- Closes the top of a round robot chassis, forms the floor of the open slot through which a lidar looks out, and carries the lidar.
- Datum: the robot's axis; x to the side, y to the rear.
- Posts: clamped between four lower posts with M8 studs and four upper posts of 32 mm, at x ±92, y ±102. All weight above passes through them.
- Base shell: its top opening has a radius of 244 mm. Four 4.2 mm tapping screws hold it, on a radius of 232 mm, 56 and 136 degrees from the front on both sides.
- Lidar: 76 mm across, at y −165, rising through the plate. Its mount hangs from M4 screws at x ±61, y −189 and −141.
- Cable sleeve: 28 mm spigot at y +165. Drain pipe: 32 mm, at x −126.2, y +95.1.
- Open to settled disinfectant fog. 300 a year.

Everything here happens in one plane, so the part is a laser-cut disc with no bends. The posts take the load from above straight through it in compression. The plate itself only carries the lidar's mount and steadies the shell, so 3 mm of aluminium 5052 is enough and saves two thirds of a steel disc's weight.

The disc has a radius of 243.5 mm, which leaves 0.5 mm to the shell's opening. An 80 mm hole clears the lidar by 2 mm all round. The sleeve and drain pipe get 0.6 mm on diameter: they drop in freely and the gap stays small for drips. The post holes are 9 mm, the mount's 4.5 mm and the shell screws' 5 mm.

Settled fog attacks bare aluminium, so the whole plate is powder coated.

The model, in build123d:

```python
"""Lidar plate."""

import math
from build123d import *

LIP_R = 244
CLEAR = {3: 3.4, 4: 4.5, 5: 5.5, 6: 6.6, 8: 9}  # ISO 273 medium
POST_X = 92
POST_Y = 102
LIDAR_PLATE_T = 3
SLEEVE_SPIGOT = 28
RISER = (0, 165)
SHELL_BLOCKS, SHELL_SCREW_R = (56, -56, 136, -136), 232
LIDAR_Y = -165
LIDAR_D = 76
MOUNT_SCREW = (61, 24)
OVERFLOW_AT = -127
DOWNPIPE_R = 158
DOWNPIPE_D = 32


def polar(azimuth, r):
    return (r * math.sin(math.radians(azimuth)), -r * math.cos(math.radians(azimuth)))


def four(x, y, at=(0, 0)):
    return [(at[0] + i * x, at[1] + j * y) for i in (1, -1) for j in (-1, 1)]


def pierce(d, places):
    """Round holes in the sketch that is being drawn."""
    with BuildSketch(mode=Mode.PRIVATE) as holes:
        with Locations(*places):
            Circle(d / 2)
    return holes.sketch


POSTS = four(POST_X, POST_Y)
DOWNPIPE = polar(OVERFLOW_AT, DOWNPIPE_R)
MOUNT_SCREWS = four(*MOUNT_SCREW, (0, LIDAR_Y))

with BuildPart() as plate:
    with BuildSketch():
        Circle(LIP_R - 0.5)
        for d, places in ((LIDAR_D + 4, [(0, LIDAR_Y)]), (CLEAR[8], POSTS), (SLEEVE_SPIGOT + 0.6, [RISER]), (DOWNPIPE_D + 0.6, [DOWNPIPE]), (CLEAR[4], MOUNT_SCREWS), (5, [polar(a, SHELL_SCREW_R) for a in SHELL_BLOCKS])):
            add(pierce(d, places), mode=Mode.SUBTRACT)
    extrude(amount=LIDAR_PLATE_T)

result = plate.part
```
